Needed: 120 toothed wheels a year that drive the rubber track of a 4-tonne crawler through sand and mud. The track has a pitch of 52.5 mm, is 25 mm thick, and has openings 28 mm long and 32 mm wide; its running face must lie 180 mm from the axis. The wheel sits over a 230 mm hub spigot, is held by nine M12 screws at 131 mm radius, and passes on up to 3,200 N m.

The track bends about its mid-thickness, at 180 + 12.5 = 192.5 mm radius. One turn there is 1,210 mm, which makes 23 pitches, so the wheel has 23 teeth.

Each tooth is 25 mm thick, which leaves 3.5 mm of the opening on either side. It tapers from about 24 mm at the root to 14 mm at the tip, so that it can roll in and out of a 28 mm opening. Its tip at 200 mm radius stays inside the 25 mm carcass.

If one tooth takes the whole torque near its tip, 16.3 kN on a 16 mm lever bends a root section of 2,320 mm³ with about 112 MPa. Strength is easy; grit is the enemy. I therefore use wear steel of 450 HB, which needs no hardening afterwards.

Straight flanks can be laser-cut from plate. At 120 a year this saves a casting pattern. The bore is 230.5 mm, and the nine holes are 13.5 mm.

The part in build123d (millimetres):

```python
"""Sprocket."""

import math
from build123d import *

WHEEL_R = 180
SPROCKET_TEETH, SPROCKET_T, SPROCKET_TIP_R = 23, 25, 200
DRIVE_HUB = 230
SPROCKET_BOLT_R = 131
DRIVE_BOLTS = 9
CLEAR = {3: 3.4, 4: 4.5, 5: 5.5, 6: 6.6, 8: 9, 10: 11, 12: 13.5, 16: 17.5, 20: 22}  # ISO 273 clearance holes
CUT = Mode.SUBTRACT


def polar(r, angle, at=(0, 0)):
    return (at[0] + r * math.cos(math.radians(angle)), at[1] + r * math.sin(math.radians(angle)))


def ring_of(r, count, start=0, at=(0, 0)):
    return [polar(r, start + 360 * k / count, at) for k in range(count)]


def outline(*corners, mode=Mode.ADD):
    """A polygon in the sketch; a third number rounds that corner."""
    if sum(a[0] * b[1] - a[1] * b[0] for a, b in zip(corners, corners[1:] + corners[:1])) < 0:
        corners = corners[::-1]
    face = Face(Wire.make_polygon([c[:2] for c in corners]))
    for x, y, r in (c for c in corners if len(c) > 2):
        face = face.fillet_2d(r, [face.vertices().sort_by_distance((x, y, 0))[0]])
    add(face, mode=mode)


def discs(d, *places, mode=Mode.ADD):
    with Locations(*places):
        Circle(d / 2, mode=mode)


def holes(d, *places):
    discs(d, *places, mode=CUT)


root = WHEEL_R - 0.2
with BuildPart() as sprocket:
    with BuildSketch():
        Circle(root)
        with PolarLocations(0, SPROCKET_TEETH, 180):
            outline((root - 3, -12.5), (SPROCKET_TIP_R, -7, 4), (SPROCKET_TIP_R, 7, 4), (root - 3, 12.5))
        holes(DRIVE_HUB + 0.5, (0, 0))
        holes(CLEAR[12], *ring_of(SPROCKET_BOLT_R, DRIVE_BOLTS))
    extrude(amount=SPROCKET_T / 2, both=True)

result = sprocket.part
```
